Design one radiating loop of a circularly polarised 5.8 GHz antenna; three of them stand at 120 degrees round a hub. The datum is the hub's axis at the centre of its feed gap. The loop starts in the upper collar, in a radial hole 2.3 mm above the datum at 0 degrees, and ends in the lower collar, in a radial hole 2.3 mm below at 80 degrees. Both collars are 4.6 mm across, with holes 0.85 mm wide; those in the upper collar are 1.5 mm deep, and those in the lower one break into its bore at 1.25 mm. It must keep its shape through handling on a crash-prone aircraft, and all loops must match. Yearly need: 900.

At 5.8 GHz a wavelength is 300 / 5.8 = 52 mm, and a loop radiates well when it is about that long. Mine has 53 mm of wire outside the collars; the tuning is still to be tested.

I bend it from 0.8 mm brass C260 wire, which fits the holes with 0.05 mm to spare, forms cold and solders well. A wire bender makes every loop alike, where hand bending would not. The loop leaves the upper collar level, climbs outwards, sweeps round in one arc of 12.5 mm radius and returns to the lower collar. As it starts high and ends low, 80 degrees further round, it is slanted, which circular polarisation needs. The four small bends have 1.2 mm radius. Each end sits 0.9 mm deep in its hole, enough to hold it for soldering.

The model, in OpenSCAD:

```openscad
// Antenna lobe.

$fn = 96;

COLLAR_OD = 4.6;
COLLAR_H = 4;
FEED_GAP = 0.6;
WIRE_D = 0.8;
LOBE_UPPER = [11.5, 11];
LOBE_LOWER = [14.5, -5];
LOBE_SPAN = 80;
LOBE_ARC = 12.5;
LOBE_CROWN = 15;
LOBE_KNEE = 3.8;
LOBE_BEND = 1.2;
BEND_STEPS = 48;

function polar(r, angle) = [r * cos(angle), r * sin(angle)];
function unit(v) = v / norm(v);

// v turned by angle about the unit vector axis
function turn(v, axis, angle) =
    v * cos(angle) + cross(axis, v) * sin(angle) + axis * (axis * v) * (1 - cos(angle));

WIRE_DEEP = 0.9;

// Corners and bend radii of one lobe, from the upper collar round to the lower collar;
// z = 0 is the centre of the feed gap.
level = (COLLAR_H + FEED_GAP) / 2;
upper = [LOBE_UPPER[0], 0, LOBE_UPPER[1]];
lower = concat(polar(LOBE_LOWER[0], LOBE_SPAN), [LOBE_LOWER[1]]);
chord = lower - upper;
crown = (upper + lower) / 2 + unit(cross(cross(chord, upper), chord)) * LOBE_CROWN;
root = COLLAR_OD / 2 - WIRE_DEEP;
corners = [
    [root, 0, level],
    [LOBE_KNEE, 0, level],
    upper,
    crown,
    lower,
    concat(polar(LOBE_KNEE, LOBE_SPAN), [-level]),
    concat(polar(root, LOBE_SPAN), [-level])
];
radii = [LOBE_BEND, LOBE_BEND, LOBE_ARC, LOBE_BEND, LOBE_BEND];
last = len(corners) - 1;

// Leg i runs from corner i to the next; bend i rounds corner i.
function leg(i) = unit(corners[i + 1] - corners[i]);
function bend_axis(i) = unit(cross(leg(i - 1), leg(i)));
function bend_angle(i) = acos(leg(i - 1) * leg(i));

// Direction across the wire on leg i, carried round the bends without twist
function side(i) =
    i == 0 ? [0, 1, 0] : turn(side(i - 1), bend_axis(i), bend_angle(i));

// Wire section at p, square to the direction along
function ring(p, along, across) =
    let (other = cross(along, across))
    [for (k = [0 : $fn - 1])
        let (a = 360 * k / $fn)
        p + WIRE_D / 2 * (across * cos(a) + other * sin(a))];

function bend_rings(i) =
    let (
        into = leg(i - 1),
        axis = bend_axis(i),
        angle = bend_angle(i),
        across = side(i - 1),
        radius = radii[i - 1],
        lead = radius * tan(angle / 2),
        inward = cross(axis, into),
        centre = corners[i] - into * lead + inward * radius
    )
    [for (s = [0 : BEND_STEPS])
        let (a = angle * s / BEND_STEPS)
        ring(centre - turn(inward, axis, a) * radius,
             turn(into, axis, a),
             turn(across, axis, a))];

module sweep_rings(rings) {
    n = len(rings[0]);
    m = len(rings);
    polyhedron(
        points = [for (r = rings) each r],
        faces = concat(
            [[for (k = [0 : n - 1]) k]],
            [for (j = [0 : m - 2], k = [0 : n - 1])
                [j * n + k, (j + 1) * n + k, (j + 1) * n + (k + 1) % n]],
            [for (j = [0 : m - 2], k = [0 : n - 1])
                [j * n + k, (j + 1) * n + (k + 1) % n, j * n + (k + 1) % n]],
            [[for (k = [n - 1 : -1 : 0]) (m - 1) * n + k]]
        ),
        convexity = 4
    );
}

module lobe() {
    sweep_rings(concat(
        [ring(corners[0], leg(0), side(0))],
        [for (i = [1 : last - 1]) each bend_rings(i)],
        [ring(corners[last], leg(last - 1), side(last - 1))]
    ));
}

lobe();
```
